The top of a robot's vertical axis holds a motor with a brake, 56.4 mm square, that needs covering; a cable chain also ends there. Take x from the middle, y rearward from the motor's axis and z from the housing's top. Motor and brake fill z -67 to -1, and a clipped cable bundle in front of them reaches y -46. The housing is 90 mm wide, its sides start at y -4, and it offers M3 threads at x ±36, y 42; a post offers another at x 0, y -32. The chain's end piece hangs below z 0 from M3 screws at x -32.5, y 105 and 123, and pulls with up to 10 N. A front cover below ends at z -82, y -36. Behind the housing a box round the cables' terminals, 90 mm wide and open at the top, reaches y 92.5 and z -0.3. On the left a hose end swings past at x -48.7. Dust and cold surround it; 300 a year.

One sheet can do both jobs: front and sides hide the motor, and the top runs back to carry the chain. It is laser-cut from 1.5 mm 5052-H32, with sides and top bent back from the front at a 1.5 mm inside radius.

The cap is 90 mm wide like the housing, which leaves 3.7 mm to the hose end. Its front stands at y -48, with its inside 0.5 mm clear of the cable clip, and reaches down to z -86, so it laps 4 mm over the cover below and sheds dust.

Behind the housing the top is a cantilever. At the housing's rear edge, y 46, the chain's 10 N acts 68 mm out on a 90 mm wide strip: 680 / (90 x 1.5² / 6) = 20 MPa. Only the left half goes on to y 134 for the chain; the right half stops at 92.5, flush with the terminal box, which the top closes.

Three screws hold it to housing and post. The holes in the top are drilled in a jig.

The part in build123d (millimetres):

```python
"""Motor cap. Front, sides and top of the head; the top runs back and carries the chain. z = 0 on the housing's top."""

import math
from build123d import *

HEAD_X = -19.5  # where the head stands on its travel
HORN_Y = -26
HEAD_W = 90
HEAD_L = 304
Z_SEAT, HEAD_BACK, HEAD_LIP = 38, 46, -4
SKIN_T = 1.5
CAP_LOW = 218
CAP_FRONT = -48
CHAIN_BOX_REAR = 92.5
CAP_SCREWS, CAP_POST = [(x, (Z_SEAT + HEAD_BACK) / 2) for x in (-36, 36)], (0, -32)
X_CHAIN = dict(pitch=25, h=20, w=40, inside=30, fixed=11, moving=5)  # 15 x 30 inside
CHAIN_Y, CHAIN_BEND_X = 42, 100
CHAIN_START, CHAIN_END = (CHAIN_BEND_X - X_CHAIN[run] * X_CHAIN["pitch"] for run in ("fixed", "moving"))
TONGUE_HOLES = [(27, y) for y in (-9, 9)]
CLEAR = {3: 3.4, 4: 4.5, 5: 5.5, 6: 6.6, 8: 9}
CUT = Mode.SUBTRACT
WAYS = {"+X": (1, 0, 0), "-X": (-1, 0, 0), "+Y": (0, 1, 0), "-Y": (0, -1, 0), "+Z": (0, 0, 1), "-Z": (0, 0, -1)}
IN_FACE = (Align.CENTER, Align.CENTER, Align.MAX)


def on(way, level, spots=((0, 0),)):
    """Places on the face that looks toward way; a spot gives the other two coordinates in the order x, y, z."""
    k = "XYZ".index(way[1])
    return [Location(Plane((*s[:k], level, *s[k:]), x_dir=(1, 0, 0) if k else (0, 1, 0), z_dir=WAYS[way])) for s in spots]


def outline(points, radius=0):
    """A face through corners (u, v), or (u, v, radius) where one is rounded otherwise than the rest."""
    edges, ends = [], []
    for before, corner, after in zip(points[-1:] + points[:-1], points, points[1:] + points[:1]):
        p, r = Vector(corner[:2]), corner[2] if len(corner) > 2 else radius
        a, b = (Vector(before[:2]) - p).normalized(), (Vector(after[:2]) - p).normalized()
        half = math.radians(a.get_angle(b)) / 2
        ends.append((p + a * (r / math.tan(half)), p + b * (r / math.tan(half))))
        if r:
            edges.append(Edge.make_three_point_arc(ends[-1][0], p + (a + b).normalized() * (r / math.sin(half) - r), ends[-1][1]))
    edges += [Edge.make_line(p[1], q[0]) for p, q in zip(ends, ends[1:] + ends[:1]) if (p[1] - q[0]).length > 1e-6]
    face = Face(Wire.combine(edges)[0])
    return face if face.normal_at().Z > 0 else -face


def prism(face, axis, start, end, mode=Mode.ADD):
    """Extrudes a sketch along X, Y or Z; it is drawn in the other two coordinates."""
    plane = {"X": Plane.YZ.offset(start), "Y": Plane.XZ.offset(-start), "Z": Plane.XY.offset(start)}[axis]
    extrude(plane * face, end - start, dir=WAYS["+" + axis], mode=mode)


def block(x0, x1, y0, y1, z0, z1, mode=Mode.ADD):
    with Locations(((x0 + x1) / 2, (y0 + y1) / 2, (z0 + z1) / 2)):
        Box(abs(x1 - x0), abs(y1 - y0), abs(z1 - z0), mode=mode)


def drill(places, d, depth):
    """Plain, reamed or tapped holes; threads stand at their major diameter."""
    with Locations(*places):
        Cylinder(d / 2, depth, align=IN_FACE, mode=CUT)


def flange(root, out, up, width, height, t):
    """A square bend, inside radius t, and its leg. root: the middle of the line where the sheet's outer face leaves the flat."""
    plane = Plane(root, x_dir=out, z_dir=Vector(out).cross(Vector(up)))
    section = outline([(0, 0), (2 * t, 0, 2 * t), (2 * t, height), (t, height), (t, t, t), (0, t)])
    extrude(plane * section, width / 2, both=True)


HEAD_Y = HORN_Y - HEAD_BACK
CHAIN_HEAD_SCREWS = [(CHAIN_END - HEAD_X - u, CHAIN_Y - HEAD_Y + v) for u, v in TONGUE_HOLES]

t, w, low = SKIN_T, HEAD_W / 2, CAP_LOW - HEAD_L
chain = CHAIN_Y - HEAD_Y + X_CHAIN["w"] / 2
with BuildPart() as part:
    block(2 * t - w, w - 2 * t, CAP_FRONT, CAP_FRONT + t, low, -t)
    for s in (-1, 1):
        flange((s * (w - 2 * t), CAP_FRONT, (low - t - 1) / 2), (s, 0, 0), (0, 1, 0), -low - t - 1, HEAD_LIP - 0.3 - CAP_FRONT, t)
        block(s * (w - t), s * w, CAP_FRONT + 2 * t + 1, HEAD_LIP - 0.3, low, -0.3)
    flange((0, CAP_FRONT, -t), (0, 0, 1), (0, 1, 0), HEAD_W - 4 * t - 2, 10, t)
    prism(outline([(w, CAP_FRONT + 2 * t + 1), (w, CHAIN_BOX_REAR, 1), (0, CHAIN_BOX_REAR, 2), (0, chain, 3), (-w, chain, 3), (-w, CAP_FRONT + 2 * t + 1)]), "Z", 0, t)
    drill(on("+Z", t, CAP_SCREWS + [CAP_POST] + CHAIN_HEAD_SCREWS), CLEAR[3], t)

result = part.part
```
